This is the sounding part of a 30-note music movement, 100,000 a year. Thirty star wheels, 0.5 mm thick and 2 mm apart from y −29 to 29, turn on an axis at x 54.5, z 11.5. Their points, at 5.6 mm radius, rise past the part's free ends and should lift each by 0.7 to 1.2 mm. From y −29 the notes are A6, G6, every semitone from F6 to A4, then G4, F4, E4, D4, C4, G3 and F3, all within 15 cents. It is screwed to a flat seat at z 11, 9.7 mm deep, whose front edge slants from (34.6, −29) to (21.9, 29), with M3 threads at (27.2, −18) and (19.3, 18). It needs some adjustment towards the wheels. A plate above, ending at x 47.8, leaves room up to z 14.6 over the tines, and clears the heads of the M3 screws, which reach z 15.8. The six lowest notes each carry a glued film near the tip, 1.4 mm wide, that the point meets first.

Thirty pitches from one plucked piece call for steel tines. The comb is O1 tool steel, blanked 2.4 mm thick, milled underneath, slit, hardened, then ground tine by tine until each sounds its note.

Slits of 0.5 mm leave tines 1.5 mm wide. They grow from 14.5 mm at A6 to 27.3 mm at F3, which keeps the thicknesses close together. The tips stand 5.05 mm from the wheel axis with their undersides 1.4 mm above it, so the lift at mid-comb is √(5.6² − 5.05²) − 1.4 ≈ 1.0 mm.

The comb is set slightly askew, so A6, about 0.39 mm thick, is lifted 0.9 mm. The slits free 13.6 mm of its length, so it sees 1.5 × 206,000 × 0.39 × 0.9 / 13.6² ≈ 586 MPa. Its root runs out in a 1.5 mm radius.

The six lowest tines keep metal underneath as weights, 3 to 8 mm long, because plain ones would have to be much longer or too soft. In front of each weight a ledge, 0.4 mm deep, carries the film. The 3.4 mm screw holes give 0.2 mm of adjustment each way.

The model, in FreeCAD:

```python
"""Comb."""

import math
import FreeCAD as App
import Part
from FreeCAD import Vector

LANE = 2
NOTES = [93, 91, *range(89, 68, -1), 67, 65, 64, 62, 60, 55, 53]  # MIDI, A6 to F3 from y = -29 to 29
LANES = [LANE * (k - (len(NOTES) - 1) / 2) for k in range(len(NOTES))]
HERTZ = [440 * 2 ** ((note - 69) / 12) for note in NOTES]
HALF_SPAN = LANE * len(NOTES) / 2
SLITS = [LANE * k - HALF_SPAN for k in range(len(NOTES) + 1)]
STAR = (54.5, 11.5)
COMB_T, COMB_BACK, SLIT, TINE_STOCK, ROOT_R = 2.4, 11, 0.5, 0.5, 1.5
TIP_X, TINE_Z = STAR[0] - 5.05, STAR[1] + 1.4  # lower edge of the tine tips
SEAT_Z = TINE_Z + TINE_STOCK - COMB_T
TINE_L, TINE_TAPER = 20.9, 0.22  # from the back to the tip at y = 0, and its growth toward the bass
LEDGE_X, LEDGE_L, LEDGE_H = TIP_X - 2.2, 1.8, 0.4  # under the weighted tines; it carries the damper
WEIGHT_X, WEIGHT_Y, WEIGHT_L, WEIGHT_TAPER = LEDGE_X - LEDGE_L, 18, 2.5, 0.5  # F4 and below are weighted
SLIT_END, TUNE_RUN = 0.9, 0.5  # the slits end in the root radius, and the tuning grind runs on into the back
COMB_SCREW_Y = 18
COMB_SCREW_BACK = 5.3
COMB_HOLE = 3.4


def root_x(y):
    return TIP_X - TINE_L - TINE_TAPER * y


def weight_length(y):
    return WEIGHT_L + WEIGHT_TAPER * (y - WEIGHT_Y)


def weight_corners(y, front=WEIGHT_X):
    return [(WEIGHT_X - WEIGHT_L, WEIGHT_Y), (front, WEIGHT_Y), (front, y), (WEIGHT_X - weight_length(y), y)]


COMB_SCREWS = [(root_x(y) - COMB_SCREW_BACK, y) for y in (-COMB_SCREW_Y, COMB_SCREW_Y)]


def below_tine(x, y):
    """Depth of the metal under a tine: back, root radius, weight or ledge."""
    run = x - root_x(y)
    if run < 0 or y > WEIGHT_Y and 0 < WEIGHT_X - x < weight_length(y):
        return TINE_Z - SEAT_Z
    if run < ROOT_R:
        return ROOT_R - math.sqrt(ROOT_R**2 - (ROOT_R - run) ** 2)
    return LEDGE_H if y > WEIGHT_Y and WEIGHT_X < x < LEDGE_X else 0


def tine_hertz(y, t, dx=0.1):
    """First bending mode of a steel tine, by Stodola's method."""
    n = round((TIP_X - root_x(y)) / dx)
    depths = [t + below_tine(TIP_X - (n - i - 0.5) * dx, y) for i in range(n)]

    def integral(values):
        total, sums = 0, []
        for v in values:
            total += v
            sums.append((total - v / 2) * dx)
        return sums

    shape = [1] * n
    for _ in range(4):
        load = [7.85e-9 * depth * w / shape[-1] for depth, w in zip(depths, shape)]
        moment = integral(integral(load[::-1]))[::-1]
        shape = integral(integral([12 * m / (206e3 * depth**3) for depth, m in zip(depths, moment)]))
    return 1 / (2 * math.pi * math.sqrt(shape[-1]))


def tuned_thickness(y, hertz, t=0.35):
    for _ in range(10):
        t *= (hertz / tine_hertz(y, t)) ** 0.8
    return round(t, 3)


TINES = [tuned_thickness(y, hertz) for y, hertz in zip(LANES, HERTZ)]  # nominal: each is ground until it sounds its note


def make_prism(corners, z, height):
    points = [Vector(x, y, z) for x, y in corners]
    return Part.Face(Part.makePolygon(points + points[:1])).extrude(Vector(0, 0, height))


def make_comb_blank(tip=TIP_X):
    h = HALF_SPAN + SLIT / 2
    blank = make_prism(
        [(root_x(-h) - COMB_BACK, -h), (tip, -h), (tip, h), (root_x(h) - COMB_BACK, h)], SEAT_Z, COMB_T
    )
    back_edges = [e for e in blank.Edges if e.BoundBox.ZLength > COMB_T / 2 and e.BoundBox.XMax < tip - 1]
    blank = blank.makeFillet(1.5, back_edges)
    return blank.cut([Part.makeCylinder(COMB_HOLE / 2, COMB_T, Vector(x, y, SEAT_Z)) for x, y in COMB_SCREWS])


h = HALF_SPAN + LANE

# The underside is cut away to the tines, all but the root radius and the bass weights with their ledge
relief = make_prism([(root_x(-h), -h), (TIP_X, -h), (TIP_X, h), (root_x(h), h)], SEAT_Z, TINE_Z - SEAT_Z)
top_edges = [e for e in relief.Edges if e.BoundBox.ZMin > TINE_Z - 0.01]
relief = relief.makeFillet(ROOT_R, [min(top_edges, key=lambda e: e.CenterOfMass.x)])
for front, depth in ((WEIGHT_X, TINE_Z - SEAT_Z), (LEDGE_X, LEDGE_H)):
    relief = relief.cut(make_prism(weight_corners(h, front), TINE_Z - depth, depth))

slits = [
    Part.makeBox(2 * TINE_L, SLIT, COMB_T, Vector(root_x(y) + SLIT_END, y - SLIT / 2, SEAT_Z))
    for y in SLITS
]
comb = make_comb_blank().cut(relief).cut(slits)

# Each tine is ground from above to its note
for y, t in zip(LANES, TINES):
    comb = comb.cut(
        Part.makeBox(2 * TINE_L, LANE, TINE_STOCK, Vector(root_x(y) - TUNE_RUN, y - LANE / 2, TINE_Z + t))
    )

result = comb.removeSplitter()
Part.show(result)
```
